- A lead screw that moves a boring mill's table, with up to 6,000 kg of work on it, sideways along the saddle.
- Datum: the inner face of its thrust bearings; distances run toward the driven end.
- Two 30306 taper roller bearings, bore 30 mm, lie between -50 and 0, with a lock nut M30x1.5, 12 mm wide, outside them. A loose collar, bore 30 mm and 50 mm outside, lies from 0 to 10 mm under a seal.
- The table's bronze nut, Tr50x10 and 120 mm long, sweeps from 40 to 2,618 mm.
- A 6207 bearing, bore 35 mm, lies from 2,664.6 to 2,681.6 mm. It can slide in its housing.
- A gear with a 30 mm bore and an 8 x 7 key follows, up to 2,724.6 mm.
- Table and nut are in place first; the screw goes in from the driven end.
- Overload: 98 N m, and 2π x 98 x 0.39 / 0.01 = 24 kN either way. Speed: 320 rpm.
- Yearly number: 20.

Length decides the diameter. With the nut 2,498 mm from the thrust bearings, a Tr50x10 core of 39 mm buckles at π² x 206,000 x 113,600 / 2,498² = 37 kN, with both ends taken as hinged. The worst thrust is 24 kN.

- **Material:** C45, turned with a travelling steady; journals ground.
- **Thread:** from 26 to 2,638.6 mm, so the nut is fully engaged over its whole sweep.
- **Thrust end:** it passes through the nut at assembly, so nothing on it is thicker than the 39 mm core. That leaves a narrow step at 10 mm, and the loose collar spreads its load over the bearing's face. The relief behind the M30x1.5 thread sees 24,000 / 603 = 40 N/mm² in tension.
- **Driven end:** it steps down from 39 to 35 and 30 mm, so bearing and gear slide on from outside. A circlip holds the gear. Under the key seat, taken as 26 mm round, 98 N m gives 28 N/mm².

Heat moves this end outward with its sliding bearing.

CAD program (FreeCAD, mm):

```python
"""X screw."""

import FreeCAD as App
import Part
from FreeCAD import Vector

TIGHT = 0.015  # a shaft's excess over a pressed hub or bearing: m5
STOP_GAP = 0.3  # left before a hard stop at the end of a travel
JOURNAL = 30 + TIGHT  # every hub and small bearing of the feed train
KEY_W = 8
KEY_TOP = 18
X_TRAVEL, OVERRUN = (-1219, 1219), 10
X_RANGE = (X_TRAVEL[0] - OVERRUN, X_TRAVEL[1] + OVERRUN)
LEAD_D = 50
FEED_GEAR_W = 30
CLIP_END = 5
THRUST_L = 50
THRUST_COLLAR_L = 10
THREAD_RUN_OUT = 16
LEAD_ROOT = 39
X_LUG_HALF = 90
X_WALL = X_RANGE[1] + X_LUG_HALF + STOP_GAP
X_GEAR_HUB = 13


def spun(profile):
    """A solid of revolution about z from (radius, z) points."""
    points = [Vector(r, 0, z) for r, z in profile]
    face = Part.Face(Part.makePolygon(points + points[:1]))
    return face.revolve(Vector(0, 0, 0), Vector(0, 0, 1), 360)


def turned(start, *steps, bore=0, edge=0):
    """Steps of (diameter, up to z) from z = start, with a chamfer on both ends."""
    profile, z = [], start
    for d, end in steps:
        profile += [(d / 2, z), (d / 2, end)]
        z = end
    if edge:
        first, last = profile[0][0], profile[-1][0]
        profile = [(first - edge, start), (first, start + edge), *profile[1:-1], (last, z - edge), (last - edge, z)]
    return spun([(bore / 2, start), *profile, (bore / 2, z)])


def key_seat(z, width=KEY_W - TIGHT):
    """The seat of a DIN 6885 key 8 x 7 x 25 in a 30 shaft, with its middle at z."""
    seat = Part.makeBox(7, width, 25, Vector(KEY_TOP - 7, -width / 2, z - 25 / 2))
    return seat.makeFillet(width / 2 - 0.01, [e for e in seat.Edges if e.BoundBox.XLength > 6])


CLIP_D, CLIP_FLOOR, CLIP_SLOT = 30, 28.6, 1.6  # DIN 471: shaft, groove, slot


def clip_groove(z):
    """The groove of a circlip on a shaft. It bears on the face at z, and lies above it."""
    return turned(z, (CLIP_D + 2, z + CLIP_SLOT), bore=CLIP_FLOOR)


X_GEAR_X = X_WALL + THRUST_L + 6
X_SCREW_BEARING = (X_GEAR_X - X_GEAR_HUB - 17, X_GEAR_X - X_GEAR_HUB)
LOCK_THREAD = (-THRUST_L - 14, -THRUST_L - 1)  # M30x1.5
THREAD = (THRUST_COLLAR_L + THREAD_RUN_OUT, 2 * X_WALL)

clip_z = X_WALL + X_GEAR_X + FEED_GEAR_W

screw = turned(
    LOCK_THREAD[0],
    (30, LOCK_THREAD[1]),
    (27.7, LOCK_THREAD[1] + 3),
    (JOURNAL, THRUST_COLLAR_L),
    (LEAD_ROOT, THREAD[0]),
    (LEAD_D, THREAD[1]),
    (LEAD_ROOT, X_WALL + X_SCREW_BEARING[0]),
    (35 + TIGHT, X_WALL + X_SCREW_BEARING[1]),
    (JOURNAL, clip_z + CLIP_END),
    edge=1,
)

result = screw.cut(key_seat(clip_z - FEED_GEAR_W / 2)).cut(clip_groove(clip_z))
Part.show(result)
```
